Opposite its driven side, each leg joint of a small walking robot needs a plain bearing between a servo and the aluminium cheek that turns about it. The bearing is clamped against the servo's rear boss by an M4 stud and a 7 mm nut; the cheek's hole is 7 mm H7 with a 7.6 mm countersunk mouth on the outside, and its faces lie 1.8 and 3.8 mm from the boss, though folding may shift them by 0.3 mm. It sees about 35 N across the axis when a stretched leg is blocked, turns at up to 300° a second, indoors and without lubrication, and 750 are needed a year.

The nut must clamp the bush and never the cheek, or the joint would bind. So the journal is longer than the cheek's outer face is far: 3.8 mm plus 0.4 mm of float gives 4.2 mm, and a fold that strays by 0.3 mm still runs free.

Acetal runs dry on aluminium. The load is light: 35 N over 6.92 mm × 1.7 mm of straight hole is about 3 MPa. The journal is 0.08 mm smaller than the 7 mm hole, which turns freely with little wobble at the foot.

An 8.2 mm flange, 1 mm thick, keeps the cheek on, since it is wider than the 7.6 mm mouth. The bore is 4.1 mm for the stud, and a 0.3 mm chamfer leads the journal in. It is turned from bar, with journal, shoulder and bore in one chucking so that they are concentric, and then the flange is faced.

The model, in CadQuery:

```python
"""Pivot bush. Clamped to the servo's rear boss by stud and nut; the cheek turns on it. The flange stands on z = 0."""

import cadquery as cq

SERVO_BOTTOM = -20.5
SERVO_BOSS_H = 1.7
SHEET = 2
FORK_IN = 24  # half the room between the cheeks
FORK_OUT = FORK_IN + SHEET
PIVOT_HOLE = 7
BUSH_PLAY, BUSH_BORE, BUSH_CHAMFER = 0.08, 4.1, 0.3
BUSH_FLANGE_D, BUSH_FLANGE_T = 8.2, 1
BUSH_FLOAT = 0.4  # between cheek and flange: more than the 0.3 that a fold strays
BUSH_LENGTH = FORK_OUT + BUSH_FLOAT + SERVO_BOTTOM - SERVO_BOSS_H

result = (
    cq.Workplane("XY")
    .circle(BUSH_FLANGE_D / 2)
    .extrude(BUSH_FLANGE_T)
    .faces(">Z")
    .workplane()
    .circle((PIVOT_HOLE - BUSH_PLAY) / 2)
    .extrude(BUSH_LENGTH)
    .faces(">Z")
    .edges()
    .chamfer(BUSH_CHAMFER)
    .faces(">Z")
    .workplane()
    .hole(BUSH_BORE)
)
```
